The rotating work table of a welding positioner, 500 mm across, 300 off a year. Its top face is zero.

Underneath, it sits on a spindle flange 160 mm across at -13 mm, with nine M6 threads on a 133 mm circle. A nose 99.9 mm across and 3.5 mm high rises from the flange. The spindle's bore is 90 mm and has to stay open.

On top it takes either work, held by M12 bolts at up to about 200 mm radius, or a chuck. The chuck has a 149.9 mm hub that projects 2 mm and three M8 x 35 screws on a 120 mm circle, which reach 12 mm below the top face. They fall midway between neighbouring M6 screws.

The load is 300 kg, which may rest on three clamps. A current brush rubs on the underside between 220 and 246 mm radius, so keep that ring unbroken. Users centre work by eye.

S235 plate is cheap, carries the welding current and can be tacked to. A laser-cut disc is milled on both faces, so the work sits flat and the brush runs on a flat track.

At 13 mm thick, three clamps with 981 N each at 198 mm radius bend it with 116 N m at the edge of the flange. Over a strip 160 mm wide that is 26 MPa.

Three radial slots, 14 mm wide for M12, end at 205 mm radius, 15 mm short of the brush track. Shallow rings at 200, 300 and 400 mm help to centre work by eye.

A 150 mm recess, 2 mm deep, centres the chuck. The nine M6 countersunk screws lie in its floor, so their heads are below the work. The three M8 threads go through the 11 mm left there, and the chuck's screws engage over 10 mm. On the underside a 100 mm recess, 4 mm deep, takes the spindle's nose.

The model, in CadQuery:

```python
"""Faceplate."""

import cadquery as cq

TABLE_TURN = 50
CHUCK_TURN = 35
CLEAR = {4: 4.5, 5: 5.5, 6: 6.6, 8: 9, 10: 11, 16: 17.5}
SINK_D = 13.5  # for ISO 10642 M6
LEAD_IN = 0.6
TABLE_T = 13
BORE_D = 90
NOSE_D = 100
NOSE_H = 4
TABLE_D, RIM_CHAMFER, SLOT_W, SLOT_FROM, SLOT_TO = 500, 1, 14, 100, 198
RING_D, RING_DEPTH = (200, 300, 400), 0.5
TABLE_PCD, TABLE_SCREWS, RECESS = 133, 9, 2
CHUCK_HUB = 150
CHUCK_PCD = 120
CHUCK_SCREW_TURN = 60

CHUCK_SCREWS_FROM = CHUCK_TURN - TABLE_TURN + CHUCK_SCREW_TURN
TABLE_HOLES_FROM = CHUCK_SCREWS_FROM + 180 / TABLE_SCREWS

top = cq.Workplane("XY")
bottom = cq.Workplane("XY", origin=(0, 0, -TABLE_T))
recess_floor = cq.Workplane("XY", origin=(0, 0, -RECESS))

table = (
    cq.Workplane("XY")
    .circle(TABLE_D / 2)
    .circle(BORE_D / 2)
    .extrude(-TABLE_T)
    .edges(cq.selectors.RadiusNthSelector(-1))
    .chamfer(RIM_CHAMFER)
    .copyWorkplane(top)
    .circle(CHUCK_HUB / 2)
    .cutBlind(-RECESS)  # centres the chuck
    .copyWorkplane(bottom)
    .circle(NOSE_D / 2)
    .cutBlind(NOSE_H)  # takes the spindle's nose
    .faces("<Z")
    .edges(cq.selectors.RadiusNthSelector(0))
    .chamfer(LEAD_IN)
    .copyWorkplane(top)
    .polarArray((SLOT_FROM + SLOT_TO) / 2, 0, 360, 3)
    .slot2D(SLOT_TO - SLOT_FROM + SLOT_W, SLOT_W)
    .cutThruAll()
)

for d in RING_D:
    ring = (
        cq.Workplane("XZ")
        .polyline([
            (d / 2 - 2 * RING_DEPTH, RING_DEPTH),
            (d / 2, -RING_DEPTH),
            (d / 2 + 2 * RING_DEPTH, RING_DEPTH),
        ])
        .close()
        .revolve(360, (0, 0, 0), (0, 1, 0))
    )
    table = table.cut(ring)

table = (
    table.copyWorkplane(top)
    .polarArray(CHUCK_PCD / 2, CHUCK_SCREWS_FROM, 360, 3)
    .hole(8)
    .copyWorkplane(recess_floor)
    .polarArray(TABLE_PCD / 2, TABLE_HOLES_FROM, 360, TABLE_SCREWS)
    .cskHole(CLEAR[6], SINK_D, 90)
)

result = table
```
